Each side of a rover's suspension swings on a hollow shaft; this part holds the shaft's outer bearing above the frame. Six are needed a year.

Datum: shaft axis, at the bearing's outboard face; x fore and aft, z up, mm.

- Bearing 17 x 30 x 7, put in from outboard, flush with the datum face. Its outer ring must not shift inboard under 100 N.
- Frame: top face z −23, floor 3 thick, between two ribs 72.6 apart. Countersunk M3 screws come from below at x ±18 and 3 mm dowels stand 5 proud at x ±8, all 6 inboard of the datum face.
- A heat-conducting sheet lies on the outboard face and covers the bearing's edge; M3 screws at x ±22, z −8.
- Radial load: up to 450 N, upward.
- The block passes heat from frame to sheet.

The bearing pulls upward with up to 450 N, so the foot screws work in tension. It sits 2.5 mm outboard of them and tips the block on its inboard edge, which makes 450 x 8.5 / 6 / 2 = 320 N each. That is modest for M3 with about 7 mm of thread in 6061. The same aluminium also conducts the frame's heat, and at six a year it is simply milled.

Seen from the end, the block is a 19 mm radius round the bearing, with straight flanks running down to a foot 72 mm wide. That leaves 4 mm of metal over the outer ring. The block is 12 mm thick: 7 mm for the bearing and 5 mm for a lip behind it, open to 27 mm, which takes the inboard push. The seat is 0.01 mm under the ring, a light press, with a lead-in.

Outline and seat are cut from one side. The foot's holes follow: threads 9 mm deep, and dowel holes 5.6 mm deep, which stop 3.6 mm short of the bearing seat. The dowels slide in, so the block lifts off again.

The part in CadQuery (millimetres):

```python
"""Pivot block, drawn with y up and z pointing outboard from its inboard face; the brief's datum face lies at z = 12."""

import math
import cadquery as cq

SIDES = (-1, 1)  # left, right
DOWEL_D, DOWEL_L = 3, 8
LEAD_IN = 0.4
RING_TIGHT = 0.01
SLIP = 0.02
PIVOT_BEARING = (17, 30, 7)
BLOCK_T = 12
BLOCK_HALF = 36
BLOCK_R = 19
BLOCK_FOOT = -16
BLOCK_LIP_D, BLOCK_SCREW_X, BLOCK_DOWEL_X = 27, 18, 8
KEEL = (127, -30)
FLOOR_Z = KEEL[1]
RUNNER_T = 4
FRAME_Z = FLOOR_Z + RUNNER_T
FRAME_T = 3
SEAT_Z = FRAME_Z + FRAME_T
STRAP_SCREWS = [(s * 22, -8) for s in SIDES]

foot = math.hypot(BLOCK_HALF, BLOCK_FOOT)
touch = math.atan2(BLOCK_FOOT, BLOCK_HALF) + math.acos(BLOCK_R / foot)
x, y = BLOCK_R * math.cos(touch), BLOCK_R * math.sin(touch)

FOOT_THREAD, FOOT_DOWEL = 9, DOWEL_L - FRAME_T + 0.6

block = (
    cq.Workplane("XY")
    .moveTo(x, y)
    .lineTo(BLOCK_HALF, BLOCK_FOOT)
    .lineTo(BLOCK_HALF, SEAT_Z)
    .lineTo(-BLOCK_HALF, SEAT_Z)
    .lineTo(-BLOCK_HALF, BLOCK_FOOT)
    .lineTo(-x, y)
    .threePointArc((0, BLOCK_R), (x, y))
    .close()
    .moveTo(0, 0)
    .circle(BLOCK_LIP_D / 2)
    .extrude(BLOCK_T)
)

block = (
    block.faces(">Z")
    .workplane(origin=(0, 0, BLOCK_T))
    .pushPoints([(0, 0)])  # the heat strap shuts the bearing in
    .cskHole(PIVOT_BEARING[1] - RING_TIGHT, PIVOT_BEARING[1] + 2 * LEAD_IN, 90, depth=PIVOT_BEARING[2])
    .pushPoints(STRAP_SCREWS)
    .hole(3, BLOCK_T)
)

under = cq.Workplane("XZ", origin=(0, SEAT_Z, BLOCK_T / 2))
block = (
    block.copyWorkplane(under)
    .pushPoints([(s * BLOCK_SCREW_X, 0) for s in SIDES])
    .hole(3, FOOT_THREAD)
    .pushPoints([(s * BLOCK_DOWEL_X, 0) for s in SIDES])
    .hole(DOWEL_D + SLIP, FOOT_DOWEL)
)

result = block
```
